This cover keeps hands off a fan shaft turning at 1,160 rpm. Measure along the shaft from the fan casing, and up from the pedestal's top face. The pedestal is 280 mm wide and runs from 90 to 465 mm, where a belt guard's plate begins. The side plates under it start at the casing, and each has a 320 x 440 mm window. The shaft's axis is 57.2 mm up. Two bearings, 206 mm across and 121 mm high with their grease nipples, sit at 145 and 405 mm. A 150 mm cooling disc turns at 40 to 46 mm, and its air must get out. The pedestal has M8 threads at 275 mm, 128 mm either side of the axis. Bearings are greased in service. 72 a year.

A hat section folded from one sheet covers bearings, shaft and disc, and lifts off after two screws. It is 214 mm wide inside, 4 mm clear of the bearings on each side, and 145 mm high, 12.8 mm above the disc. Its flanges reach the pedestal's edges and have 9 mm holes for the M8 screws. At 460 mm long it stops 3 mm short of the casing and 2 mm short of the belt guard.

S235 of 1.9 mm is lasered flat, then bent four times to a 3 mm inside radius. Seven slots, 6 x 150 mm at 12 mm pitch, let the disc's air out, and 20 mm holes over the bearings let their grease nipples through. The disc is 14.7 mm below the slots' outer face. ISO 13857 asks for 20 mm behind an 8 mm slot, through which a fingertip could reach the disc; behind a 6 mm slot 10 mm is enough.

Left open, the 20 mm grease holes would need 120 mm, and the bearings' turning rings are 58 mm below them. So nipple extensions 40 mm long and at least 10 mm thick are asked of the bearings' designer. They stand in the holes with a gap of 5 mm or less all round, for which 10 mm is enough, and the gun goes on from outside.

The guard lifts off upward, so it can't close the underside between casing and pedestal. The disc hangs there 17.8 mm below the pedestal's top face, and a hand through a side plate's window reaches it. A tray 214 mm wide, welded to the pedestal's edge, is asked of the pedestal's designer to close it from 3 to 90 mm, with its floor 35 mm below the pedestal's top face and 6 mm slots to let air in. Its sides must rise to the pedestal's top face, because the side plates end 19 mm below the guard's flanges and fingers would pass between. Its end at the pedestal must be closed too, or 16 mm stays open between the floor and the pedestal's underside. Its end at the casing stays open, because the shaft's seal hangs 7.8 mm below that face there. Extensions and tray belong to other parts, and the fan mustn't run without them.

CAD program (FreeCAD, mm):

```python
"""Shaft guard. X runs along the shaft from the casing's middle, so the casing's face is at X = 275; Z = 0 is the pedestal's top face."""

import FreeCAD as App
import Part
from FreeCAD import Vector

SKIN = 1.9
CLEAR = {5: 5.5, 6: 6.6, 8: 9, 10: 11, 12: 13.5, 16: 17.5, 20: 22, 24: 25}
FAN_W = 550
SLINGER_X = 315
SLINGER_D = 150
SLINGER_L = 30
FAN_BEARINGS_X = (420, 680)
STOOL_TO = 740
STOOL_W = 280
SHAFT_GUARD, SHAFT_GUARD_SCREWS = (214, 145), [(sum(FAN_BEARINGS_X) / 2, y) for y in (128, -128)]

half, high, start, radius = SHAFT_GUARD[0] / 2, SHAFT_GUARD[1], FAN_W / 2 + 3, 3
section = [(half, high), (half, 0), (STOOL_W / 2, 0), (STOOL_W / 2, SKIN), (half + SKIN, SKIN), (half + SKIN, high + SKIN)]
section += [(-y, z) for y, z in reversed(section)]
points = [Vector(start, y, z) for y, z in section]
piece = Part.Face(Part.makePolygon(points + points[:1])).extrude(Vector(STOOL_TO - 2 - start, 0, 0))
for (y, z), r in (((half, high), radius), ((half + SKIN, SKIN), radius), ((half, 0), radius + SKIN), ((half + SKIN, high + SKIN), radius + SKIN)):
    corners = [e for e in piece.Edges if abs(abs(e.CenterOfMass.y) - y) < 0.01 and abs(e.CenterOfMass.z - z) < 0.01]
    piece = piece.makeFillet(r, corners)

cuts = []
for i in range(7):
    x = SLINGER_X + SLINGER_L / 2 + 12 * (i - 3)
    # the slinger's air leaves here, and fingertips stay out
    cuts.append(Part.makeBox(6, SLINGER_D, 4 * SKIN, Vector(x - 3, -SLINGER_D / 2, high - 2 * SKIN)))
for x in FAN_BEARINGS_X:
    cuts.append(Part.makeCylinder(10, high + SKIN + 2, Vector(x, 0, -1)))  # for the bearings' nipple extensions
for x, y in SHAFT_GUARD_SCREWS:
    cuts.append(Part.makeCylinder(CLEAR[8] / 2, high + SKIN + 2, Vector(x, y, -1)))

result = piece.cut(cuts)
Part.show(result)
```
